Design the floor and connection walls of a small valve box on a figure's base; one a year, indoors. A separate lid closes the rest. From the box's centre, x right and y back, in mm:

- Base: M5 rivet nuts at (-97, 95), (-97, -15), (80, -60), heads 1 mm proud, in two tubes: one under y -80 to -40, the other behind it under x -117 to -77. Elsewhere the base is open, with room for nuts and studs under the floor.
- Lid posts, M4 studs, 50 high: x -68 and 98, y ±115.
- Circuit board: M3 at x 22 and 86, y -35 and 3.
- Valves and regulator, on pressed-in M3 standoffs for 4.2 holes: (±8, 24), (-17.5, -20.5), (-17.5, -55.5), (-95.5, -84), (-95.5, -68).
- Front: M14 air inlet at x -88, M16 socket at x 60.
- Rear: grommet for a 25 hole at x 0, for four hoses and three leads.

Air ports lie 25 above the floor. The valve's hose fittings end at y 82.5, and the hoses need 40 beyond them to gather. The base ends at x -117.

Connections leave at front and rear only, so a U of sheet with two walls is enough, and the open ends give a hand access while hoses and leads go in. I cut it by laser from 2 mm DC01 and bend it twice, with a 2 mm inner radius.

The rear fittings set the depth. With walls at ±130 mm the hoses have about 45 mm to gather before the grommet. A length of 220 mm takes in every fixing and stops 7 mm short of the base's end. The walls rise 49.5 mm above the floor, so that the lid can rest on its 50 mm posts and not on a sheet edge. The lid's ends hang 0.5 mm outside the tray's, and square top corners on the walls would meet its 2 mm inner bends 0.18 mm before it reached the posts. So these four corners are rounded to 2 mm in the laser's outline, which leaves at least 0.5 mm between them and the lid.

The inlet, socket and grommet holes are all 25 mm up, level with the air ports. Board nuts and standoffs press into 4.2 mm holes. The three base holes are 6.6 mm, which gives the M5 screws room for welding errors in the base.

CAD program (OpenSCAD, mm):

```openscad
// Valve tray.

$fn = 96;
eps = 0.01;

THROTTLE_AXIS = 13;
BOX_L = 220;
BOX_W = 260;
BOX_H = 50;
BOX_T = 2;
BOX_SCREWS = [[-97, 95], [-97, -15], [80, -60]];
POSTS = [for (x = [-68, 98], y = [-115, 115]) [x, y]];
VALVE_Y = 33;
VALVE_LIFT = 16;
VALVE_BODY = [80, 27, 18];
VALVE_HOLES = [[-8, -9], [8, -9]];
DUMP_Y = -38;
DUMP_HOLES = [[-17.5, 9], [17.5, 9]];
REGULATOR_AT = [-88, -76];
REGULATOR_HOLES = [[-7.5, -8], [-7.5, 8]];
AIR_Z = VALVE_LIFT + VALVE_BODY[2] / 2;
GROMMET_HOLE = 25;
INLET_HOLE = 14.2;
PANEL_HOLE = 16.2;
M12_X = 60;
BOARD_AT = [54, -16];
BOARD_HOLES = [64, 38];
CLINCH_HOLE = 4.2;
TRAY_SCREW_HOLE = 6.6;
M4_CLEARANCE = 4.5;
BEND_R = BOX_T;

BOARD_SCREWS = [for (i = [-1, 1], j = [-1, 1])
    [BOARD_AT[0] + i * BOARD_HOLES[0] / 2, BOARD_AT[1] + j * BOARD_HOLES[1] / 2]];
DUMP_X = -VALVE_BODY[1] / 2 - THROTTLE_AXIS;  // puts the fitting on the second valve's outlet in line with the first valve's supply port
VALVE_SCREWS = concat(
    [for (p = VALVE_HOLES) [p[0], VALVE_Y + p[1]]],
    [for (p = DUMP_HOLES) [DUMP_X + p[1], DUMP_Y - p[0]]],
    [for (p = REGULATOR_HOLES) REGULATOR_AT + p]
);
TRAY_HOLES = [
    [CLINCH_HOLE, concat(BOARD_SCREWS, VALVE_SCREWS)],
    [M4_CLEARANCE, POSTS],
    [TRAY_SCREW_HOLE, BOX_SCREWS]
];
WALL_HOLES = [  // x, rear (1) or front wall, diameter
    [0, 1, GROMMET_HOLE],
    [REGULATOR_AT[0], -1, INLET_HOLE],
    [M12_X, -1, PANEL_HOLE]
];
TRAY = [BOX_W, BOX_H - 0.5, BOX_L];

// A hole through the sheet, from the origin along +z.
module drill(d) {
    translate([0, 0, -eps])
        cylinder(d = d, h = BOX_T + 2 * eps);
}

// A rectangle standing from y = low to y = high, its lower corners rounded.
module trough(wide, low, high, r) {
    hull() {
        for (i = [-1, 1])
            translate([i * (wide / 2 - r), low + r])
                circle(r);
        translate([-wide / 2, low + r])
            square([wide, high - low - r]);
    }
}

// Sheet bent to a U along x, its floor's inner face at z = 0 and its legs toward +z.
module channel(wide, legs, length) {
    rotate([90, 0, 90])
        linear_extrude(length, center = true)
            difference() {
                trough(wide, -BOX_T, legs, BEND_R + BOX_T);
                trough(wide - 2 * BOX_T, 0, legs + 1, BEND_R);
            }
}

// The tray seen from the front, with the walls' top corners rounded.
module side_outline() {
    hull() {
        for (i = [-1, 1])
            translate([i * (TRAY[2] / 2 - BEND_R), TRAY[1] - BEND_R])
                circle(BEND_R);
        translate([-TRAY[2] / 2, -BOX_T - 1])
            square([TRAY[2], TRAY[1] - BEND_R + BOX_T + 1]);
    }
}

difference() {
    intersection() {
        channel(TRAY[0], TRAY[1] + 1, TRAY[2] + 2);
        // the walls' top corners, clear of the lid's inner bends
        rotate([90, 0, 0])
            linear_extrude(TRAY[0] + 2, center = true)
                side_outline();
    }

    for (h = TRAY_HOLES, at = h[1])
        translate([at[0], at[1], -BOX_T])
            drill(h[0]);

    for (h = WALL_HOLES)
        translate([h[0], h[1] * BOX_W / 2, AIR_Z])
            rotate([h[1] * 90, 0, 0])
                drill(h[2]);
}
```
